- Carries one two-pole circuit breaker inside a battery cabinet.
- The breaker has a standard foot for top-hat rail 35 x 7.5 with 1 mm lips. It is 54 mm wide along the rail and weighs 0.33 kg.
- Behind the rail is a flat 1.5 mm steel bracket with two 4.5 mm holes, 28 mm apart along the rail's middle line. Its legs stand 55 mm apart and stop the breaker endways.
- M4 screws come from behind the bracket. Once the breaker is on, nobody can reach the rail's front.
- Switching pushes the toggle with 30 N across the rail, 81 mm above the lips.
- Dry, sealed air.
- 10,000 a year.

The breaker's foot fixes the section: 35 wide, 7.5 high, 1 mm thick, with a trough 27 mm across outside. What is left to choose is length, fixing and how to make it.

I make it 50 mm long, so it slips between the bracket's legs with 2.5 mm at each end and still backs nearly the whole breaker. It is formed from galvanised strip in a progressive die, which pierces the holes in the same stroke sequence; sawn stock rail would need drilling afterwards.

Since the screws come from behind, the thread must already be in the rail. The two holes are 5.4 mm, for M4 press nuts that sit in the trough below the lips.

The toggle's push tries to roll the breaker off: 30 x 81 / 35 = 69 N on one lip. Over a 4 mm overhang and 50 mm of length that bends the lip to about 33 MPa.

The model, in FreeCAD:

```python
"""DIN rail. DIN rail 35 x 7.5, its back on z = 0."""

import FreeCAD as App
import Part
from FreeCAD import Vector

CLINCH_HOLE = {3: 4.2, 4: 5.4, 5: 6.4, 6: 8.7}
DIN_W, DIN_H, DIN_TROUGH, DIN_T, DIN_L = 35, 7.5, 27, 1, 50  # DIN rail 35 x 7.5
DIN_SCREWS = [(0, -14), (0, 14)]
BEND_R = 0.8  # inside radius of the bends


def edges_along_y(shape, places):
    """The straight edges along y that pass through the (x, z) places, on both sides of the rail."""
    return [
        e for e in shape.Edges
        if abs(e.BoundBox.YLength - DIN_L) < 1e-3
        and any(abs(abs(e.CenterOfMass.x) - x) < 1e-3 and abs(e.CenterOfMass.z - z) < 1e-3 for x, z in places)
    ]


outer, inner = DIN_TROUGH / 2, DIN_TROUGH / 2 - DIN_T  # the two faces of the trough's wall
half = [
    (DIN_W / 2, DIN_H - DIN_T),
    (DIN_W / 2, DIN_H),
    (inner, DIN_H),
    (inner, DIN_T),
]
points = [(outer, 0), (outer, DIN_H - DIN_T)] + half
points += [(-x, z) for x, z in reversed(points)]
section = Part.makePolygon([Vector(x, -DIN_L / 2, z) for x, z in points + points[:1]])
rail = Part.Face(section).extrude(Vector(0, DIN_L, 0))

# Bends: the inside corners, then the outside ones about the same centres
rail = rail.makeFillet(BEND_R, edges_along_y(rail, [(outer, DIN_H - DIN_T), (inner, DIN_T)]))
rail = rail.makeFillet(BEND_R + DIN_T, edges_along_y(rail, [(outer, 0), (inner, DIN_H)]))

for x, y in DIN_SCREWS:
    rail = rail.cut(Part.makeCylinder(CLINCH_HOLE[4] / 2, DIN_H + 2, Vector(x, y, -1)))

result = rail
Part.show(result)
```
